A hollow mast on an indoor vehicle needs a top that closes it and carries a screen's bracket.

Origin: the mast's centre, x across, y rearwards.
- The mast is 204 x 66 mm outside with 16 mm corners, and has M6 threads at x ±76, y ±23.5.
- The bracket stands on top, with M6 threads at x ±49, y 10, screwed from below before the top goes on.
- Two screen leads rise at x ±22, y 10, with plugs 12 mm across already fitted. A rubber piece will fill the opening round them.
- Two more leads rise at x ±78, y 5, in grommets for 9 mm holes.

Someone leaning on the screen puts 43 N m into the bracket's foot, tipping it forwards. Its edge is in view. 300 a year.

A flat plate does all of this, so I laser-cut it from 6 mm 6061 to the mast's own outline and drill it in a jig.

One slot of 66 x 18 mm passes both screen plugs. It also takes the most metal away, right in line with the bracket's screws. Just ahead of that line, where the 9 mm holes cut in as well, about 115 mm remain. If the whole 43 N m crossed there, 6 mm of thickness would see 62 MPa, which 6061-T6 bears easily. At 3 mm it would be four times as much, close to yield.

The four mast screws are countersunk flush. The bracket's two holes are plain, since those heads lie inside the mast. The 9 mm holes get a small chamfer on top, so the grommets go in easily. Powder coating matches it to the mast.

CAD program (build123d, mm):

```python
"""Mast cap."""

from collections import namedtuple
from build123d import *

DOWN = (0, 0, -1)
SIDES = (1, -1)  # left, right
ON_BASE = (Align.CENTER, Align.CENTER, Align.MIN)
PITCH = {3: 0.5, 4: 0.7, 5: 0.8, 6: 1, 8: 1.25}  # ISO metric coarse
CLEARANCE = {3: 3.4, 4: 4.5, 5: 5.5, 6: 6.6, 8: 9}
SINK = 2.24  # head of ISO 10642 over its size
LEAD_IN = 0.5
MAST_W = 204
MAST_D = 66
MAST_R = 16
MAST_Y = -440
PORT_X = 76
PORT_Y = 23.5
HOOD_STOP = (5, 22)  # the first value is the y of the two outer leads; the second isn't used here
STOP_LEAD_X = 78
STOP_LEAD_HOLE = 9
CAP_T = 6
BRACKET_SCREW_X = 49
SLOT_W = 66
SLOT_D = 18
SLOT_Y = -430
Holes = namedtuple("Holes", "points along d depth tap sink ream blind", defaults=(0, 0, False, False))


def corners(x, y, centre=(0, 0)):
    return [(centre[0] + i * x, centre[1] + j * y) for i in SIDES for j in SIDES]


def level(points, z):
    return [(x, y, z) for x, y in points]


def passing(size, points, along, depth, sunk=False):
    return Holes(points, along, CLEARANCE[size], depth, sink=SINK * size * sunk)


def facing(point, way):
    return Location(Plane(origin=point, z_dir=way))


def drilled_depth(holes):
    return holes.depth + 3 * PITCH.get(holes.tap, 0) if holes.blind else holes.depth


def drill(*patterns):
    """Cuts patterns of holes from the part that is being built."""
    for holes in patterns:
        radius = (holes.tap or holes.d) / 2
        with Locations(*[facing(point, holes.along) for point in holes.points]):
            Cylinder(radius, holes.depth, align=ON_BASE, mode=Mode.SUBTRACT)
            if holes.sink:
                Cone(holes.sink / 2, radius, holes.sink / 2 - radius, align=ON_BASE, mode=Mode.SUBTRACT)
            if holes.blind:
                Cylinder(holes.d / 2, drilled_depth(holes), align=ON_BASE, mode=Mode.SUBTRACT)
                with Locations((0, 0, drilled_depth(holes))):
                    Cone(holes.d / 2, 0, 0.3 * holes.d, align=ON_BASE, mode=Mode.SUBTRACT)


BRACKET_FEET = [(s * BRACKET_SCREW_X, SLOT_Y - MAST_Y) for s in SIDES]
STOP_LEADS = [(s * STOP_LEAD_X, HOOD_STOP[0]) for s in SIDES]
CAP_HOLES = [passing(6, level(corners(PORT_X, PORT_Y), CAP_T), DOWN, CAP_T, sunk=True), passing(6, level(BRACKET_FEET, CAP_T), DOWN, CAP_T), Holes(level(STOP_LEADS, CAP_T), DOWN, STOP_LEAD_HOLE, CAP_T, sink=STOP_LEAD_HOLE + 2 * LEAD_IN)]

with BuildPart() as cap:
    with BuildSketch():
        RectangleRounded(MAST_W, MAST_D, MAST_R)
        with Locations((0, SLOT_Y - MAST_Y)):
            SlotOverall(SLOT_W, SLOT_D, mode=Mode.SUBTRACT)
    extrude(amount=CAP_T)
    drill(*CAP_HOLES)

result = cap.part
```
